- The plate that carries the load on a driverless carrier, 40 a year.
- Load: 100 kg, its centre anywhere between the four posts.
- Datum: the plate's middle, y along the vehicle.
- Posts below: at (±163, ±220), hexagons of 25.4 mm across flats with M8 threads 20 mm deep in their tops.
- Above: a thin wear sheet, held by four round pads of 25 mm at (±260, ±392), each with an M6 screw that reaches 10.8 mm into the plate.
- Usable surface at least 580 × 800 mm. An antenna stands 451 mm behind the middle; the vehicle is 688 mm wide.
- Top at most 20 mm above the posts; mass at most 15 kg.
- Dry factory; people lean on the edges, so no sharp corners in plan.

Mass decides the shape. A plain 652 × 882 × 14 mm plate in 6061-T6 weighs 21.7 kg, too much. Milling 32 pockets 9 mm deep into the underside removes about 9.6 kg and leaves 12 kg, with an unbroken 5 mm skin on top.

The metal that stays follows the load. A strip 36 mm wide runs lengthwise over each row of posts. With all 981 N halfway along the 440 mm span of one row, its strip alone would see 108 N m / 1,176 mm³ = 92 MPa, a third of the alloy's yield strength. Ribs of 10 mm, 110 mm apart, bring the load to them.

The pockets also stop short of the corner pads, so their M6 screws find the full 14 mm. Pocket corners of 10 mm radius let a large cutter do the work.

The M8 screws are countersunk, since the wear sheet lies flat over them. The plan has 22 mm corners.

CAD program (CadQuery, mm):

```python
"""Load plate."""

import cadquery as cq

CLEAR = {2: 2.4, 3: 3.4, 4: 4.5, 5: 5.5, 6: 6.6, 8: 9.0}
SUNK = 2.24  # a countersunk head's diameter, in screw diameters (ISO 10642)
PLATE_W = 652
PLATE_L = 882
PLATE_T = 14
PLATE_R = 22
PAD_X = 260
PAD_Y = 392
PAD_D = 25
POCKET_DEPTH, POCKET_R, RIB, RIB_PITCH, POST_PAD = 9, 10, 10, 110, 36  # under the plate
BULKHEAD_W = 356
RAIL = 30
RAIL_X = (BULKHEAD_W - RAIL) / 2
POST_Y = 2 * RIB_PITCH


def corners(x, y):
    """The points (+-x, +-y), each once."""
    return [(u, v) for u in sorted({-x, x}) for v in sorted({-y, y})]


POSTS = corners(RAIL_X, POST_Y)
PADS = corners(PAD_X, PAD_Y)


def plate_pockets():
    """Centre, width and length of the pockets under the load plate. They stop short of the posts and the corner pads."""
    pockets = []
    for column in range(2):
        for row in range(4):
            x0, x1 = column * RAIL_X + RIB / 2, (column + 1) * RAIL_X - RIB / 2 - column * RIB
            y0, y1 = row * RIB_PITCH + RIB / 2, (row + 1) * RIB_PITCH - RIB / 2 - (row == 3) * RIB
            x0, x1 = (x0 + (POST_PAD - RIB) / 2, x1) if column else (x0, x1 - (POST_PAD - RIB) / 2)
            x1 = PAD_X - PAD_D / 2 if (column, row) == (1, 3) else x1
            pockets += [(centre, x1 - x0, y1 - y0) for centre in corners((x0 + x1) / 2, (y0 + y1) / 2)]
    return pockets


plate = (
    cq.Workplane("XY")
    .box(PLATE_W, PLATE_L, PLATE_T, centered=(True, True, False))
    .edges("|Z")
    .fillet(PLATE_R)
)

for centre, width, length in plate_pockets():
    pocket = (
        cq.Workplane("XY")
        .center(*centre)
        .box(width, length, POCKET_DEPTH, centered=(True, True, False))
        .edges("|Z")
        .fillet(POCKET_R)
    )
    plate = plate.cut(pocket)

plate = (
    plate.faces(">Z")
    .workplane(origin=(0, 0, PLATE_T))
    .pushPoints(POSTS)
    .cskHole(CLEAR[8], SUNK * 8, 90)
    .pushPoints(PADS)
    .hole(6)
)

result = plate
```
